The tool under a lifting arm turns on a vertical spindle and must stop short of a full turn, with at least 300° of travel. This piece turns with the tool and meets a fixed buffer. It stands on a steel ring 90 mm inside and 150 mm outside. The buffer is a 44 mm rubber sleeve, centred 67 mm from the spindle's axis, whose lower end hangs 10 mm above the ring. The spindle's head, 85 mm across, fills the middle, and fixed screw heads pass 35 mm above the ring. An operator leaning on the handle with 200 N at 0.6 m presses it on the buffer with about 2 kN. Dry indoor air; make 40 a year.

Travel decides the width. A 20 mm lug touches the buffer when their centres are asin(32/67) = 28.5° apart, which leaves 303°. At 24 mm it would lose 2° at each end and miss 300°.

The height is 25 mm. That overlaps the buffer by 15 mm and still passes 10 mm under the screw heads. Radially it runs from 48 to 74 mm, clear of the spindle's head by 5.5 mm and just inside the ring's edge, with room for a weld along its two flanks.

With 2 kN at 17.5 mm above the ring, the foot bends with 35 000/1733 = 20 MPa. S355 plate is ample, and the block is simply laser cut with 2 mm corners and welded to the ring.

The model, in OpenSCAD:

```openscad
// Stop lug, about the middle of its foot, which lies on the ring 61 mm from the spindle's axis; x points outward from that axis.

$fn = 96;

stop_lug_size = [26, 20, 25];
corner_radius = 2;

// A rounded rectangle.
module plate(size, radius) {
    linear_extrude(size.z)
        offset(r = radius)
            square([size.x - 2 * radius, size.y - 2 * radius], center = true);
}

plate(stop_lug_size, corner_radius);
```
